An operator's console on a laser cutter needs a removable rear panel that also carries the monitor. The opening is 332 mm wide; measured up the slope from the point square behind the lower edge of the console's front face, it is clear from 49.2 to 583.6 mm. Four M5 threads wait at 156 mm either side of the middle, at 80 and 500 mm. The monitor weighs 4.2 kg, gives off up to 25 W and has M4 threads on a 100 mm square centred at 270 mm; its rear housing ends at 390 mm. The console leans back by 28° and stands in a dusty workshop. We build 200 a year.

If the monitor is screwed to the panel from behind, the console's front needs no screws. A flat plate does that. It is laser-cut from 2 mm DC01 and powder-coated, with no bends.

It measures 331 x 531 mm, which leaves 0.5 mm at each side and 1.7 mm at each end, so it drops in without filing. Four corner screws in 5.5 mm holes carry the panel and the monitor's 41 N. The monitor has its own four 4.5 mm holes.

Warm air gathers above the monitor's housing, so five slots of 160 x 5 mm lie there, from about 420 to 480 mm. Together they open 40 cm². They have no filter, so some dust will get in; that is the price of cooling without a fan.

The model, in build123d:

```python
"""Console back."""

from math import radians, sin
from build123d import *

X, Y, Z = Vector(1, 0, 0), Vector(0, 1, 0), Vector(0, 0, 1)
SIDES = (1, -1)  # right, left
CLEAR = {3: 3.4, 4: 4.5, 5: 5.5, 6: 6.6, 8: 9}  # ISO 273, medium
SKIN = 2
COVER_LUG = (40, 20, 5)
CONSOLE = (336, 540, 100)
LEAN = 28
BACK_LUG_UP, VESA = (80, 500), [(x, CONSOLE[1] / 2 + z) for x in (-50, 50) for z in (-50, 50)]  # VESA 100


def spaced(length, pitch, middle=0):
    """As many places as fit the length, centred."""
    count = round(length / pitch)
    return [middle + pitch * (k - (count - 1) / 2) for k in range(count)]


def rods(points, way, d, length, mode=Mode.ADD):
    with Locations(*[Plane(p, z_dir=way) for p in points]):
        Cylinder(d / 2, length, align=(Align.CENTER, Align.CENTER, Align.MIN), mode=mode)


def holes(points, way, d, depth):
    rods(points, way, d, depth, Mode.SUBTRACT)


def outline(corners):
    """A sketch through the corners; a third number rounds that corner."""
    with BuildSketch(mode=Mode.PRIVATE) as sketch:
        Polygon(*[c[:2] for c in corners], align=None)
        for u, v, r in (c for c in corners if len(c) == 3):
            fillet(sketch.vertices().sort_by_distance((u, v, 0))[0], r)
    return sketch.sketch


def rectangle(u0, u1, v0, v1, r=None):
    return [(u, v, r) if r else (u, v) for u, v in ((u0, v0), (u1, v0), (u1, v1), (u0, v1))]


def across(axis, at):
    """The sketch plane square to an axis: (y, z) across x, (x, z) across y, (x, y) across z."""
    return {"x": Plane.YZ.offset(at), "y": Plane.XZ.offset(-at), "z": Plane.XY.offset(at)}[axis]


def prism(axis, start, end, corners, mode=Mode.ADD):
    extrude(across(axis, start) * outline(corners), end - start, dir={"x": X, "y": Y, "z": Z}[axis], mode=mode)


def oval(plane, long, wide, depth, angle=0, mode=Mode.ADD):
    with BuildSketch(plane, mode=Mode.PRIVATE) as sketch:
        SlotOverall(long, wide, rotation=angle)
    extrude(sketch.sketch, depth, mode=mode)


BACK_SCREWS = [(s * (CONSOLE[0] / 2 - SKIN - COVER_LUG[1] / 2), up) for s in SIDES for up in BACK_LUG_UP]

half, low = CONSOLE[0] / 2 - SKIN - 0.5, CONSOLE[2] * sin(radians(LEAN))
with BuildPart() as back:
    prism("y", -SKIN, 0, rectangle(-half, half, low + 4, low + CONSOLE[1] - 5, 2))
    holes([(x, 0, z) for x, z in BACK_SCREWS], -Y, CLEAR[5], SKIN)
    holes([(x, 0, z) for x, z in VESA], -Y, CLEAR[4], SKIN)
    for z in spaced(70, 14, 450):
        oval(Plane((0, 0, z), x_dir=X, z_dir=-Y), 160, 5, SKIN, mode=Mode.SUBTRACT)  # vents

result = back.part
```
